Two coaxial knobs hang below a microscope stage, and a fixed post between their shafts carries both. Measured down from the post's upper end, a flange with an 8 mm bore holds it from 0.5 to 10.5 mm. A sleeve with an 8 mm bore turns on it from 10.5 to 122.5 mm, and a collar bored 8 mm is clamped on from 123 mm, with up to 5 mm of depth. A 3 mm shaft turns inside along the whole length. The pinion on that shaft has a 5.45 mm journal, 6 mm long, which runs in the upper end, and its teeth are drawn down on the end face with 27 N. A hand may knock the lower knob sideways with 10 N, 151 mm down. Make 1,000 a year.

This is a cantilever that also serves as a bearing inside and out. I take drawn 303 tube, face it to 127.5 mm and grind the outside to 7.95 mm, which gives the sleeve 0.05 mm of play. Stainless needs no plating that would alter the fit.

The bore is 5 mm, so the 3 mm shaft has 1 mm all round and can't rub if the post bends. Only the top 10 mm is reamed to 5.5 mm, for the pinion's journal. The end face is left plain, as a thrust seat for the 27 N.

Below the flange the knock acts on a 140 mm lever: 1,400 N mm over a section modulus of 41.6 mm³ is 34 MPa. The post's lower end moves about 0.2 mm. A solid rod would be only about a fifth stiffer, and it would leave no way through for the second shaft.

The part in FreeCAD (millimetres):

```python
"""Stalk post. z points up, and the post's upper end lies at z = 11.5."""

import FreeCAD as App
import Part
from FreeCAD import Vector

RUN = 0.05
WEB_TOP = 11.5
STALK_D = 8
STALK_END = -116


def rounds(*steps):
    """Cylinders (d, z0, z1) on the z axis."""
    return [Part.makeCylinder(d / 2, z1 - z0, Vector(0, 0, z0)) for d, z0, z1 in steps]


post = rounds((STALK_D - RUN, STALK_END, WEB_TOP))[0]
for bore in rounds((5, STALK_END, WEB_TOP), (5.5, WEB_TOP - 10, WEB_TOP)):
    post = post.cut(bore)

result = post.removeSplitter()
Part.show(result)
```
